A dummy piston for a toy engine is split lengthwise so that it can close over its connecting rod. This is the half without pegs. Heights are along the piston from the wrist pin's axis; depths are from the split face.

1. The other half brings the wrist pin, 1.6 mm across, which reaches 2.5 mm deep into this half. It also brings a peg with crush corners for a 1.5 mm hole, 1.7 long, at height 4.8.
2. The rod is 1.6 mm thick, centred on the split. Its end is 3.6 mm across, and it swings 8.5° each way.
3. The cylinder's bore narrows to 6.18 mm at the top. It runs from 11.5 to 23.1 mm from the crank's axis, and the wrist pin moves between 14.5 and 19.5.
4. With the engine laid flat, a tyre stands 27.5 mm from the crank's axis.

The piston should show above the cylinder at the top of its stroke. Children press the halves together. 800,000 a year.

The stroke sets both ends. At the bottom the wrist pin is 3 mm above the bore's foot, so a skirt of 2.8 mm stays inside. At the top, a crown 6.9 mm above the pin reaches 26.4 mm: it stands 3.3 mm out of the cylinder and still stops 1.1 short of the tyre's face.

The piston is 6 mm across, which leaves 0.18 in the tightest part of the bore. A pocket 0.9 mm deep and 3.9 mm wide in the split face takes half the rod's thickness and gives it room to swing.

The wrist pin's hole is an easy fit that only locates: 1.7 mm, which is 0.1 over the pin. With pin and hole each moulded to ±0.05 mm, that leaves 0 to 0.2 of play. If the hole were just 0.04 over the pin, the pin could come out 0.06 too thick for it, and a child might not get the halves shut. The grip comes from the 1.5 mm socket above the pocket, 1.8 deep, where the solid crown backs it. A shallow groove near the top looks like a piston ring.

Pocket and sockets all open on the split face, so the part moulds in ABS with a plain core.

The part in build123d (millimetres):

```python
"""Piston socket half, lying on its split face: the brief's heights run along y from the wrist pin's axis, its depths along z."""

from math import asin, cos, pi, radians, sin, tan
from build123d import *

CRUSH, CRUSH_LAND = 0.2, 0.2  # a peg's corners over its hole, twice the mould's tolerance, and the width of each
PLAY = 0.2  # a running bore over its shaft
CLOSE_PLAY = 0.1  # a hole over a pin that it only locates; each may be moulded 0.05 out
LEAD_IN = 0.3
PEG_L = 2.8
SEAT_L = PEG_L + 0.1
SMALL_PEG = 1.5
PISTON_D, PISTON_TOP, PISTON_SKIRT, PISTON_RING = 6, 6.9, 2.8, 4.6
ROD_W = 1.6
POCKET_X = 1.95
WRIST_PIN = 1.6
ADD, CUT = Mode.ADD, Mode.SUBTRACT
UP, DOWN = (0, 0, 1), (0, 0, -1)


def at(x, y, z, way=UP):
    return Plane((x, y, z), z_dir=way)


def level(z, down=False):
    """A sketch plane at height z; facing down, it keeps y and mirrors x."""
    return Plane((0, 0, z), x_dir=(-1, 0, 0), z_dir=DOWN) if down else Plane.XY.offset(z)


def polar(r, angle):
    return r * cos(radians(angle)), r * sin(radians(angle))


def outline(corners, radius=0):
    with BuildSketch() as sketch:
        Polygon(*corners, align=None)
        if radius:
            fillet(sketch.vertices(), radius)
    return sketch.sketch


def oblong(x0, x1, y0, y1, radius=0):
    return outline([(x0, y0), (x1, y0), (x1, y1), (x0, y1)], radius)


def flatted(d, flat, turns=(90,)):
    """A circle with key flats."""
    with BuildSketch() as sketch:
        Circle(d / 2)
        for turn in turns:
            with Locations(polar(flat + d / 2, turn)):
                Rectangle(d, d, rotation=turn, mode=CUT)
    return sketch.sketch


def raised(plane, sketch, depth, slope=0, mode=ADD):
    """Extrudes a sketch from a plane; with a slope in degrees it narrows as it goes."""
    solids = [Solid.extrude(face, (0, 0, depth)) for face in sketch.faces()]
    if slope:
        solids = [s.draft([f for f in s.faces() if f.bounding_box().size.Z > depth / 2], Plane.XY, slope) for s in solids]
    add([s.moved(plane.location) for s in solids], mode=mode)


def turned(plane, profile, mode=ADD, arc=360):
    """Revolves (radius, height) corners about the plane's normal."""
    with BuildSketch(Plane(plane.origin, x_dir=plane.x_dir, z_dir=-plane.y_dir)) as section:
        Polygon(*profile, align=None)
    revolve(section.sketch, Axis(plane.origin, plane.z_dir), arc, mode=mode)


def post(plane, d, length, slope=0, mode=ADD):
    turned(plane, [(0, 0), (d / 2, 0), (d / 2 - length * tan(radians(slope)), length), (0, length)], mode)


def peg(plane, d, length=PEG_L):
    turned(plane, [(0, 0), (d / 2, 0), (d / 2, length - LEAD_IN), (d / 2 - LEAD_IN * 0.7, length), (0, length)])


def crush_peg(plane, hole, length=PEG_L, corners=4, lead_in=LEAD_IN):
    """A peg with flats that clear its round hole; only the corners between them grip, and they flatten as it goes in."""
    r, step = (hole + CRUSH) / 2, 360 / corners
    flat = r * cos(pi / corners - asin(CRUSH_LAND / 2 / r))
    with BuildPart(mode=Mode.PRIVATE) as pin:
        raised(plane, flatted(2 * r, flat, [step * (k + 0.5) for k in range(corners)]), length)
        turned(plane, [(r + 0.1, length - 1.4 * lead_in), (r + 0.1, length), (r - 0.25, length)], CUT)
    add(pin.part)


def socket(plane, d, depth=SEAT_L, slope=0):
    foot = d / 2 - (depth - LEAD_IN) * tan(radians(slope))
    turned(plane, [(0, 0), (d / 2 + LEAD_IN * 0.7, 0), (d / 2, LEAD_IN), (foot, depth), (0, depth)], CUT)


TOWER_AXIS = Plane((0, 0, 0), x_dir=(-1, 0, 0), z_dir=(0, 1, 0))
pegged = False

r, gap, stud = PISTON_D / 2, (ROD_W + PLAY) / 2, PISTON_TOP - 2.1
ring = [(r, PISTON_RING - 0.3), (r - 0.25, PISTON_RING - 0.15), (r - 0.25, PISTON_RING + 0.15), (r, PISTON_RING + 0.3)]
with BuildPart() as half:
    turned(TOWER_AXIS, [(0, -PISTON_SKIRT), (r - LEAD_IN, -PISTON_SKIRT), (r, LEAD_IN - PISTON_SKIRT), *ring, (r, PISTON_TOP - 0.4), (r - 0.4, PISTON_TOP), (0, PISTON_TOP)], arc=180)
    raised(level(0), oblong(-POCKET_X, POCKET_X, -PISTON_SKIRT - 1, 2.6, 0.9), gap, mode=CUT)
    if pegged:
        post(at(0, 0, gap, DOWN), WRIST_PIN, 2 * gap)
        peg(at(0, 0, -gap, DOWN), WRIST_PIN, 1.6)
        crush_peg(at(0, stud, 0, DOWN), SMALL_PEG, 1.7)
    else:
        socket(at(0, 0, gap), WRIST_PIN + CLOSE_PLAY, r)
        socket(at(0, stud, 0), SMALL_PEG, 1.8)

result = half.part
```
